- Two of these stand side by side in each of a robot's two columns and carry four shelves; the front pair also carries the screen head.
- Datum: foot face and centre line.
- Foot: stands on an 8 mm steel plate, screwed from below. The head rests on the top, 759 mm up, and is screwed from above. Both have M6 clearance holes 10 mm either side of the centre line.
- Shelves: M5 screws, 10 mm either side of the centre line, at 42, 232, 422 and 612 mm. Their threads are in steel strips 8 x 2.5 x 620 mm, pushed in from the foot.
- Room inside the sleeve: 40.8 mm wide, 30 mm deep.
- Load: 250 N down each. A 100 N push on the head, 940 mm above the foot, is shared by two.
- Dry, hidden. 2,400 a year.

Shelf threads at several heights, two lines of them and screws in both ends: slotted 20 x 40 mm profile in 6063 has all of this in its section. I only saw it to 759 mm and tap it.

The slots on the wide face are 20 mm apart, which puts them on the two screw lines. Each has a 6.2 mm mouth and is 11 mm wide behind its 1.8 mm lips, so the 8 mm strip slides in and cannot pull out. The strips set the heights, and the profile needs no cross holes.

Two 5 mm bores, also 20 mm apart, are tapped M6, 15 mm deep at each end. If the shelves gave no help, the push would put 47 N m on each foot. Over the 10 mm from screw to edge that is 2.35 kN for each of the two screws, which M6 holds.

CAD program (build123d, mm):

```python
"""Upright."""

import functools
from build123d import *

FORM_WALL = 3
DECK_TOP = 274
COLUMN_TOP = 1030
RAIL_TOP = DECK_TOP - FORM_WALL
UPRIGHT_W = 40
UPRIGHT_D = 20
SLOT_PITCH = 20
SLOT_MOUTH, SLOT_LIP, SLOT_W, SLOT_DEEP, UPRIGHT_BORE, UPRIGHT_THREAD = 6.2, 1.8, 11, 6, 5, 15
UPRIGHT_L = COLUMN_TOP - RAIL_TOP
UP, DOWN = (Align.CENTER, Align.CENTER, Align.MIN), (Align.CENTER, Align.CENTER, Align.MAX)


def pair(pitch, y=0):
    return [(pitch / 2, y), (-pitch / 2, y)]


@functools.cache
def upright_section():
    root = SLOT_W / 2 - (SLOT_DEEP - 3)
    slot = [(SLOT_MOUTH / 2, 0), (SLOT_MOUTH / 2, -SLOT_LIP), (SLOT_W / 2, -SLOT_LIP), (SLOT_W / 2, -3), (root, -SLOT_DEEP)]
    void = [(root, UPRIGHT_D / 2 - SLOT_LIP), (root, SLOT_DEEP), (SLOT_DEEP, root), (SLOT_DEEP, -root), (root, -SLOT_DEEP), (root, SLOT_LIP - UPRIGHT_D / 2)]
    mouths = [Location((x, s * UPRIGHT_D / 2), 90 - 90 * s) for x, _ in pair(SLOT_PITCH) for s in (1, -1)] + [Location((s * UPRIGHT_W / 2, 0), -90 * s) for s in (1, -1)]
    with BuildSketch() as section:
        RectangleRounded(UPRIGHT_W, UPRIGHT_D, 1.5)
        with Locations(*mouths):
            Polygon(*[(-x, y) for x, y in slot], *slot[::-1], align=None, mode=Mode.SUBTRACT)
        Polygon(*void[::-1], *[(-x, y) for x, y in void], align=None, mode=Mode.SUBTRACT)
        with Locations(*pair(SLOT_PITCH)):
            Circle(UPRIGHT_BORE / 2, mode=Mode.SUBTRACT)
    return section.sketch


with BuildPart() as upright:
    extrude(upright_section(), UPRIGHT_L, dir=(0, 0, 1))
    for z, way in ((0, UP), (UPRIGHT_L, DOWN)):
        with Locations(*[(x, 0, z) for x, _ in pair(SLOT_PITCH)]):
            Cylinder(6 / 2, UPRIGHT_THREAD, align=way, mode=Mode.SUBTRACT)

result = upright.part
```
